The hatch closes the battery opening in a mobile robot's stepped side cover. It comes off by hand, without tools, and must look like part of the cover.

Datum: x from the robot's middle plane, y from the opening's middle, z from the floor.
- Cover's outer profile: upright at x 390 up to z 256, a ledge in to x 310, upright to z 370, then a rim in to x 295.
- Opening: 401.6 mm wide, from a sill at z 98 upward, open at the top.
- Eight magnets, 15 mm across, at y ±187.5: their faces at x 388.5 for z 130 and 215, and at x 308.5 for z 320 and 348.
- Two bought snap-in handles: body 84.4 x 33.4 mm, 21 mm deep, flange 92 x 40 mm.
- Behind the wall, the pack's pull handle reaches up to z 171, and a frame bar starts at z 240.
- A switch tag, 12 mm across, is glued inside at y 166.5, z 172.
- 100 a year.

Magnets hold it, so the sheet must be steel: DC01, 1.5 mm, which puts its inner face on the magnets while the outside stays flush.

One laser-cut blank with three bends gives wall, ledge, upper wall and rim. There is no weld to grind, and the steps stiffen the sheet. The inner radii are 1.5 mm. The hatch is 398.4 mm wide, which leaves a 1.6 mm seam on each side, and its lower edge stands on the sill at z 98, so the magnets needn't carry its weight of about 1.7 kg.

The handle cut-outs are 85 x 34 mm, 224 mm apart for two hands. At z 208 they span z 191 to 225, between the pack's pull handle and the frame bar. The outer cut edges are broken by 0.3 mm, because hands meet them, and the sheet is powder coated white.

The model, in OpenSCAD:

```openscad
// Battery hatch.

$fn = 96;

BODY_W = 780;
SKIN = 1.5;
SHOULDER_Z = 256;
TIER_Z = 370;
TIER_W = 620;
TIER_RIM = 15;
SEAM_GAP = 1.6;
EDGE_BREAK = 0.3;  // on the cut edges that a hand meets
HATCH_Y0 = -263;
HATCH_Y1 = 137;
HATCH_Z = 98;
HANDLE_CUT = [85, 34];
HANDLE_PITCH = 224;
HANDLE_Z = 208;
eps = 0.01;

width = HATCH_Y1 - HATCH_Y0 - SEAM_GAP;
mid = SKIN / 2;
bend_r = SKIN + mid;  // of the middle line; the inner radius is SKIN

// Stations [x, z, angle of the sheet's normal] along a bend; side is 1 if the normal points away from its centre, else -1.
function bend(x, z, side, from, to) =
    let (steps = $fn / 4)
    [for (i = [0 : steps])
        let (a = from + (to - from) * i / steps)
        [x + side * bend_r * cos(a), z + side * bend_r * sin(a), a]];

// Wall, shoulder, upper wall and rim of a side cover, across the robot.
function side_section(bottom) =
    let (low = (BODY_W - SKIN) / 2, high = (TIER_W - SKIN) / 2)
    concat(
        [[low, bottom, 0]],
        bend(low - bend_r, SHOULDER_Z - mid - bend_r, 1, 0, 90),
        bend(high + bend_r, SHOULDER_Z - mid + bend_r, -1, 90, 0),
        bend(high - bend_r, TIER_Z - mid - bend_r, 1, 0, 90),
        [[TIER_W / 2 - TIER_RIM, TIER_Z - mid, 90]]
    );

// A sheet t thick and w wide along y, with chamfered side edges, swept along the stations.
module bent_sheet(t, w, stations) {
    e = EDGE_BREAK;
    ring = [
        [t / 2, e - w / 2], [t / 2, w / 2 - e],
        [t / 2 - e, w / 2], [e - t / 2, w / 2],
        [-t / 2, w / 2 - e], [-t / 2, e - w / 2],
        [e - t / 2, -w / 2], [t / 2 - e, -w / 2]
    ];
    n = len(ring);
    last = len(stations) - 1;
    polyhedron(
        points = [for (s = stations, p = ring)
            [s[0] + p[0] * cos(s[2]), p[1], s[1] + p[0] * sin(s[2])]],
        faces = concat(
            [[for (i = [0 : n - 1]) i]],
            [for (k = [0 : last - 1], i = [0 : n - 1])
                let (j = (i + 1) % n)
                [k * n + i, (k + 1) * n + i, (k + 1) * n + j, k * n + j]],
            [[for (i = [n - 1 : -1 : 0]) last * n + i]]
        ),
        convexity = 6
    );
}

// Cutter for the chamfer of an edge along y at [x, z]; at angle 0 the sheet lies towards +x and +z.
module edge_cutter(x, z, angle) {
    e = EDGE_BREAK;
    translate([x, 0, z])
        rotate([90, 0, 0])
            linear_extrude(width + 2, center = true)
                rotate(angle)
                    polygon([[-e, -e], [2 * e, -e], [-e, 2 * e]]);
}

module battery_hatch() {
    rim_x = TIER_W / 2 - TIER_RIM;
    difference() {
        bent_sheet(SKIN, width, side_section(HATCH_Z));

        // bottom edge
        edge_cutter(BODY_W / 2, HATCH_Z, 90);
        edge_cutter(BODY_W / 2 - SKIN, HATCH_Z, 0);

        // rim edge
        edge_cutter(rim_x, TIER_Z, -90);
        edge_cutter(rim_x, TIER_Z - SKIN, 0);

        // handle cuts
        for (y = [-HANDLE_PITCH / 2, HANDLE_PITCH / 2])
            translate([BODY_W / 2 - mid, y, HANDLE_Z])
                cube([SKIN + 2 * eps, HANDLE_CUT[0], HANDLE_CUT[1]], center = true);
    }
}

battery_hatch();
```
